Each removable outer wing needs an inner end face. Four an aircraft make 120 a year.

Measure x back from the leading edge and z up from the chord line. The chord is 303 mm. The outside of the wing, above/below the chord line in per cent of chord, is 3.0/2.2 at 2%, 7.5/4.0 at 10%, 10.2/4.6 at 20%, 11.5/3.8 at 40%, 8.9/2.6 at 60% and 4.6/1.4 at 80%. Skins 0.5 mm thick close round the edge, and foam lies behind.

Three things pass through: a carbon joining tube, 29.9 mm in diameter, at x 80, z 8; a 10 mm locating dowel at x 180, z 12; and a 20 × 10 mm electrical plug at x 132, z 8. The tube carries the bending. The wing's twist, about 10 N m, goes from the skins through this part into tube and dowel.

Twist of 10 N m over the 100 mm between tube and dowel puts about 100 N on the dowel's hole. In 4 mm birch plywood that is 100 / (10 × 4) = 2.5 MPa of bearing pressure, which is little. The same thickness gives the skins an edge to be glued to.

I cut it by laser, so the three openings and the outline keep their places from one wing to the next. The tube's hole is 30 mm and the dowel's 10.1 mm, both close fits for glue. The outline lies 0.6 mm inside the wing's surface: 0.5 for the skin and 0.1 for glue.

It stops 12 mm short of the trailing edge, where the section is too thin to be of use. There are no lightening holes: tube, plug and dowel already take the middle. Varnish protects the faces that stay bare.

CAD program (OpenSCAD, mm):

```openscad
// Panel root rib. Here x runs forward from the leading edge, so the brief's x 80 is -80,
// and the plate's y is the brief's z, up from the chord line. In RIBS, chord() and the
// foil functions y is the distance out from the aircraft's middle.

$fn = 96;

WING_WALL = 0.5;
SEAM = 0.09;  // half of the bond line between two half skins
BOND = 0.1;  // glue line between a frame and a skin
PLY = 4;
SPAN = 4000;
CENTRE_CHORD = 356;
TIP_CHORD = 184;
EDGE = WING_WALL;  // half of the trailing edge
FOIL = [[0, 0, 0], [0.5, 1.5, 1.15], [2, 3.1, 2.2], [5, 5.2, 3.2], [10, 7.5, 4], [20, 10.2, 4.5], [32, 11.4, 4.2], [40, 11.4, 3.7],
        [50, 10.4, 3.1], [60, 8.7, 2.5], [70, 6.6, 1.85], [80, 4.4, 1.25], [90, 2.2, 0.6], [100, 0, 0]];
JOINT_Y = 615;
TIP_Y = SPAN / 2;
SPAR_X = -80;
DOWEL_X = -180;
LEAD_X = -132;
SPAR_Z = 8;
JOINER = [30, 27];
DOWEL_Z = SPAR_Z + 4;  // off the spars' line, so that no panel goes on upside down
DOWEL_D = 10;
CONNECTOR_W = 20;
CONNECTOR_H = 10;

FOIL_SPANS = 24;
SPAN_STEPS = 8;  // facets in each span of a foil edge

// From a to b as t goes from 0 to 1, leaving at rate p and arriving at rate q.
function hermite(a, b, p, q, t) =
    (1 + 2 * t) * (1 - t) * (1 - t) * a + t * (1 - t) * (1 - t) * p
    + t * t * (3 - 2 * t) * b + t * t * (t - 1) * q;

function rate(rows, i, column) =
    (rows[i + 1][column] - rows[i][column]) / (rows[i + 1][0] - rows[i][0]);

function row_slope(rows, i, column) =
    i == 0 ? rate(rows, 0, column)
    : i == len(rows) - 1 ? rate(rows, i - 1, column)
    : let (p = rate(rows, i - 1, column), q = rate(rows, i, column))
        p * q > 0 ? 2 * p * q / (p + q) : 0;

// The column's value at x, on a curve that passes through the given rows and never overshoots them.
function between(rows, x, column) =
    let (
        k = max([0, for (i = [0 : len(rows) - 2]) if (rows[i][0] <= x) i]),
        h = rows[k + 1][0] - rows[k][0]
    )
    hermite(rows[k][column], rows[k + 1][column],
            h * row_slope(rows, k, column), h * row_slope(rows, k + 1, column),
            (x - rows[k][0]) / h);

FOIL_ROWS = [for (row = FOIL) [sqrt(row[0] / 100), row[1] / 100, row[2] / 100]];

function chord(y) = CENTRE_CHORD + (TIP_CHORD - CENTRE_CHORD) * abs(y) / TIP_Y;

function outer(y, s, face) =
    let (share = 0.01 * s + 0.99 * s * s)
    [-chord(y) * share, chord(y) * between(FOIL_ROWS, s, face > 0 ? 1 : 2) + EDGE * share];

// On the upper (1) or lower (-1) face, where t is about the root of the share of the chord.
function foil_point(y, t, face, inset = 0) =
    let (
        step = outer(y, t + 0.002, face) - outer(y, t - 0.002, face),
        along = step / norm(step),
        at = outer(y, t, face) - [along[1], -along[0]] * inset
    )
    [at[0], face * (SEAM + (t > 0 ? at[1] : 0))];

// Rates at evenly spaced points that make the curve's curvature continuous; the end rates stay.
function smooth_rates(p, m, passes = 40) =
    passes == 0 ? m
    : smooth_rates(p, [for (i = [0 : len(p) - 1])
        i == 0 || i == len(p) - 1 ? m[i]
        : (3 * (p[i + 1] - p[i - 1]) - m[i - 1] - m[i + 1]) / 4], passes - 1);

function spline(p) =
    let (
        n = len(p) - 1,
        first = (-11 * p[0] + 18 * p[1] - 9 * p[2] + 2 * p[3]) / 6,
        last = (11 * p[n] - 18 * p[n - 1] + 9 * p[n - 2] - 2 * p[n - 3]) / 6,
        m = smooth_rates(p, [for (i = [0 : n])
            i == 0 ? first : i == n ? last : (p[i + 1] - p[i - 1]) / 2])
    )
    [
        for (i = [0 : n - 1], j = [0 : SPAN_STEPS - 1])
            hermite(p[i], p[i + 1], m[i], m[i + 1], j / SPAN_STEPS),
        p[n]
    ];

function foil_edge(y, face, inset = 0, back = 1) =
    spline([for (k = [0 : FOIL_SPANS]) foil_point(y, sqrt(back) * k / FOIL_SPANS, face, inset)]);

module foil(y, inset = 0, back = 1) {
    upper = foil_edge(y, 1, inset, back);
    lower = foil_edge(y, -1, inset, back);
    polygon(concat(upper, [for (i = [len(lower) - 1 : -1 : 0]) lower[i]]));
}

module connector_window(x, y) {
    translate([x, y])
        square([CONNECTOR_W + 0.2, CONNECTOR_H + 0.2], center = true);
}

// x, y, diameter
holes = [[SPAR_X, SPAR_Z, JOINER[0]], [DOWEL_X, DOWEL_Z, DOWEL_D + 0.1]];

linear_extrude(height = PLY)
    difference() {
        foil(JOINT_Y + PLY, WING_WALL + BOND, 1 - 12 / chord(JOINT_Y));
        connector_window(LEAD_X, SPAR_Z);
        for (hole = holes)
            translate([hole[0], hole[1]])
                circle(d = hole[2]);
    }
```
